- Sits on a drone's rotor shaft between two small ball bearings and turns with it at up to 4,300 rpm.
- Shaft: 3.99 mm. Bearings: 684, inner ring 5.6 mm outside, with their facing sides 13.5 mm apart.
- The fixed bore around it is 7.5 mm.
- A wave washer presses the inner rings toward each other with 8 N. That force must go through the balls to take out their play, not through this part.
- In a knock along the shaft, the inner rings may close up by no more than 0.15 mm.
- It must never touch shields or outer rings.
- 400 a year.

Length is what matters here. At 13.5 mm the spacer would fill the gap and carry the washer's 8 N itself, leaving the balls loose. At 13.4 mm the washer preloads the bearings, and a knock can close the rings by only 0.1 mm before the spacer stops them.

It is turned from 7 mm aluminium bar, drilled 4.1 mm to slide over the shaft and faced to length. The outside clears the fixed bore by 0.25 mm all round.

At full diameter the end faces would reach past the inner rings and rub on the shields. A 0.75 mm chamfer at each end brings the faces down to 5.5 mm, just inside the rings' 5.6 mm.

CAD program (FreeCAD, mm):

```python
"""Bearing spacer. Between the inner rings; its chamfers keep it off the outer ones."""

import FreeCAD as App
import Part
from FreeCAD import Vector

SEAT_TOP = 21.5
MOTOR_BEARING = (4, 9, 4, 5.6)  # 684: bore, outside, width, inner ring
SHOULDER_D = 5.5
RACE_SPACER_D, RACE_SPACER_BORE, RACE_SPACER_SHORT = 7, 4.1, 0.1  # a little short, so the wave washer sets the bearings' preload


def pillar(d, z0, z1):
    """A round boss on the Z axis."""
    return Part.makeCylinder(d / 2, z1 - z0, Vector(0, 0, z0))


RACE_SPACER_L = SEAT_TOP - 2 * MOTOR_BEARING[2] - RACE_SPACER_SHORT

spacer = pillar(RACE_SPACER_D, 0, RACE_SPACER_L)
rims = [e for e in spacer.Edges if isinstance(e.Curve, Part.Circle)]
spacer = spacer.makeChamfer((RACE_SPACER_D - SHOULDER_D) / 2, rims)
spacer = spacer.cut(pillar(RACE_SPACER_BORE, -1, RACE_SPACER_L + 1))

result = spacer
Part.show(result)
```
